Design the propeller that turns anticlockwise, seen from above, on a toy quadcopter. It has to lift 30 g at 5,700 rpm with no more than 4 mN m, and 45 g at 7,000 rpm.

Datum: rotor axis, heights from the ground. It goes on a plastic spigot, 3.6 mm across at its top at z 40.5 and slightly thicker lower down, with two flats 3.0 mm apart from z 37.5 up and a 1.35 mm hole down its middle. A collar below ends at z 29.8. A motor cap 11.7 mm to the side reaches z 28.6, and the body under the outer part of the disc reaches z 34. The next rotor's axis is 147 mm away. Nothing may stand above z 50.

The craft folds flat with its propellers on. Beginners will hit furniture and fingers, and change broken ones with a small screwdriver. We need 400,000 a year.

Low torque wants a wide disc. At 123 mm the ideal power for 30 g is 0.95 W, against 4 mN m × 597 rad/s = 2.4 W available, and 24 mm remains to the next disc. Two blades fold flatter than three.

The chord is widest, 21 mm, at a third of the radius. The blade stands at 19° there and flattens to about 8.5° near the tip, where the air meets it faster. It is 1.0 to 1.5 mm thick at mid-chord, with blunt 0.7 mm edges for fingers' sake.

I mould it in polypropylene, which bends in a strike where a stiffer plastic would snap. A gate on the hub fills both blades alike.

The hub's bore has 0.1 mm of play on the spigot, and flats that take the torque. Its roof rests on the spigot's top, under a sunk screw head. The rounded cap ends at z 45, and two blind pockets thin it from below.

The clockwise propeller fits the same spigot, and without a mark nothing tells a beginner which is which; on the wrong rotor this one pushes down, and the craft tips over at take-off. So each blade has a raised B on its upper face at the widest chord, 3 mm tall and 0.2 mm proud. A beginner fits the letter that broke, which the propeller diagonally opposite carries too. I ask the clockwise propeller's designer for an A of that size in the same place; a plain mirror image of this one would still read B.

The model, in build123d:

```python
"""Propeller B."""

from functools import cache
from math import radians, tan
from build123d import *

WALL = 1.2
RIB_DRAFT = 0.6
CLEAR_D = 2
SPIGOT_D, SPIGOT_FLATS, FLATS_Z, SPIGOT_TOP = 3.6, 3, 37.5, 40.5
COLLAR_TOP = 29.8
STEM_D = 5.6
STEM_LOW = 30
CAP_L, CAP_W, CAP_LOW, CAP_TOP, CAP_HOLE = 12.6, 8.4, 40.2, 45, 3.8
PROP_R, TIP_R = 61.5, (4.5, 2.2)  # tip corners: leading, trailing
BLADE = [(2, 3.4, 42.8, -3.2, 41.0, 0.2, 1.5), (8, 5.7, 43.3, -6.3, 39.4, 0.6, 1.4), (14, 7.5, 43.7, -10.0, 37.8, 1.0, 1.3), (20, 8.2, 43.9, -11.8, 37.0, 1.2, 1.2),
         (26, 7.9, 43.9, -11.0, 37.7, 1.1, 1.2), (32, 7.5, 43.9, -9.8, 38.7, 1.0, 1.1), (38, 7.0, 43.8, -8.6, 39.6, 0.9, 1.1), (44, 6.6, 43.7, -7.4, 40.4, 0.8, 1.0),
         (50, 6.1, 43.5, -6.2, 41.1, 0.7, 1.0), (56, 5.7, 43.3, -5.0, 41.7, 0.6, 1.0), (62, 5.2, 43.1, -3.8, 42.1, 0.5, 1.0)]
BLADE_EDGE = 0.7
MARK_AT, MARK_RISE = (20, -1.8), 0.21  # the middle of the widest chord; straight up, which is 0.2 square to the sloping face


def slope(angle):
    return tan(radians(angle))


def both_sides(points):
    """The points of a right half, and those of the left half after them."""
    return [*points, *((-p[0], *p[1:]) for p in reversed(points) if p[0])]


def outline(points):
    """A sketch from corners (x, y) or (x, y, radius)."""
    with BuildSketch() as sketch:
        Polygon(*[p[:2] for p in points], align=None)
        for x, y, radius in (p for p in points if len(p) > 2 and p[2]):
            fillet(sketch.vertices().sort_by_distance((x, y, 0))[0], radius)
    return sketch.sketch


def peg(x, y, root, tip, d, angle=RIB_DRAFT):
    """A round boss or core pin that is d across at its tip."""
    wide, long = d / 2 + abs(tip - root) * slope(angle), abs(tip - root)
    at = Plane((x, y, root), x_dir=(0.6, 0.8, 0), z_dir=(0, 0, tip - root))
    return Solid.make_cone(wide, d / 2, long, at) if angle else Solid.make_cylinder(d / 2, long, at)


def hole(x, y, z0, z1, d):
    return peg(x, y, z0, z1, d, 0)


def brick(x0, x1, y0, y1, z0, z1):
    return Solid.make_box(abs(x1 - x0), abs(y1 - y0), abs(z1 - z0), Plane((min(x0, x1), min(y0, y1), min(z0, z1))))


def without(shapes, by):
    with BuildPart() as kept:
        add(shapes)
        add(by, mode=Mode.SUBTRACT)
    return kept.part


def pair(shape):
    return [shape, shape.mirror(Plane.YZ)]


def camber_line(row, shares, lift=0):
    """Points across a blade from its trailing edge (0) to its leading edge (1), in its middle or on its upper (1) or lower (-1) face."""
    radius, y1, z1, y0, z0, camber, thick = row
    bow = lambda s: 4 * s * (1 - s)
    return [Vector(radius, y0 + (y1 - y0) * s, z0 + (z1 - z0) * s + camber * bow(s) + lift * (BLADE_EDGE + (thick - BLADE_EDGE) * bow(s)) / 2) for s in shares]


def blade_section(row):
    upper, lower = (camber_line(row, (0, 0.5, 1), lift) for lift in (1, -1))
    return Face(Wire([Edge.make_three_point_arc(*upper), Edge.make_line(upper[2], lower[2]), Edge.make_three_point_arc(*lower[::-1]), Edge.make_line(lower[0], upper[0])]))


@cache
def blade():
    _, lead, _, trail, *_ = BLADE[-1]
    with BuildPart() as form:
        loft([blade_section(row) for row in BLADE])
        tip = outline([(0, -15), (PROP_R - 12, -15), (PROP_R - 6, trail - 1.8), (PROP_R, trail + 0.3, TIP_R[1]), (PROP_R, lead - 0.1, TIP_R[0]), (PROP_R - 8, lead + 1.3), (0, 15)])
        extrude(tip, CAP_TOP + 1, dir=(0, 0, 1), mode=Mode.INTERSECT)
    return form.part


@cache
def blade_mark():
    """A raised B that follows the blade's upper face; its height lies along the blade."""
    with BuildSketch() as letter:
        Polygon(*both_sides([(0, -0.8), (0.3, -1.1), (1.1, -1.1), (1.5, -0.7), (1.5, 1.1)]), align=None)
        with GridLocations(1.25, 1, 2, 1):
            Rectangle(0.75, 1.1, mode=Mode.SUBTRACT)
    with BuildPart() as mark:
        add(blade().moved(Pos(0, 0, MARK_RISE)))
        extrude(letter.sketch.moved(Pos(*MARK_AT)), CAP_TOP + 1, dir=(0, 0, 1), mode=Mode.INTERSECT)
    return mark.part


def lead_in(x, y, z, d, way, size=0.3):
    """The chamfer in the mouth of a bore that runs up (1) or down (-1) from z."""
    return Solid.make_cone(d / 2 + size, d / 2 - 0.1, size + 0.1, Plane((x, y, z), z_dir=(0, 0, way)))


def spigot(play=0):
    """The plastic spigot with its two flats; with play, the propeller's bore."""
    flats = [brick(side * (SPIGOT_FLATS + play) / 2, side * SPIGOT_D, -SPIGOT_D, SPIGOT_D, FLATS_Z + play, SPIGOT_TOP) for side in (1, -1)]
    return without(peg(0, 0, COLLAR_TOP, SPIGOT_TOP, SPIGOT_D + play), flats)


def cap_pockets():
    return pair(peg(CAP_L / 2 - 2.2, 0, CAP_LOW - 1, CAP_LOW + 2.8, 1.5, 2))


@cache
def make_propeller_b():
    """It turns anticlockwise, seen from above."""
    with BuildPart() as propeller:
        with BuildSketch(Plane.XY.offset(CAP_LOW)):
            Polygon(*both_sides([(0, -CAP_W / 2 - 1.1), (CAP_L / 2 + 2.2, 0), (0, CAP_W / 2 + 1.1)]), align=None)
            fillet(vertices().filter_by(lambda v: abs(v.X) > 1), 2.6)
            fillet(vertices().filter_by(lambda v: abs(v.X) < 1), 5.8)
        extrude(amount=CAP_TOP - CAP_LOW)
        fillet(propeller.edges().group_by(Axis.Z)[-1], 1.3)
        add([blade(), blade().rotate(Axis.Z, 180), peg(0, 0, CAP_LOW, STEM_LOW, STEM_D)])
        add([blade_mark(), blade_mark().rotate(Axis.Z, 180)])
        add([spigot(0.1), lead_in(0, 0, STEM_LOW, SPIGOT_D + 0.3, 1, 0.25), hole(0, 0, SPIGOT_TOP, SPIGOT_TOP + WALL, CLEAR_D), peg(0, 0, CAP_TOP, SPIGOT_TOP + WALL, CAP_HOLE, 2)], mode=Mode.SUBTRACT)
        add(cap_pockets(), mode=Mode.SUBTRACT)
    return propeller.part


result = make_propeller_b()
```
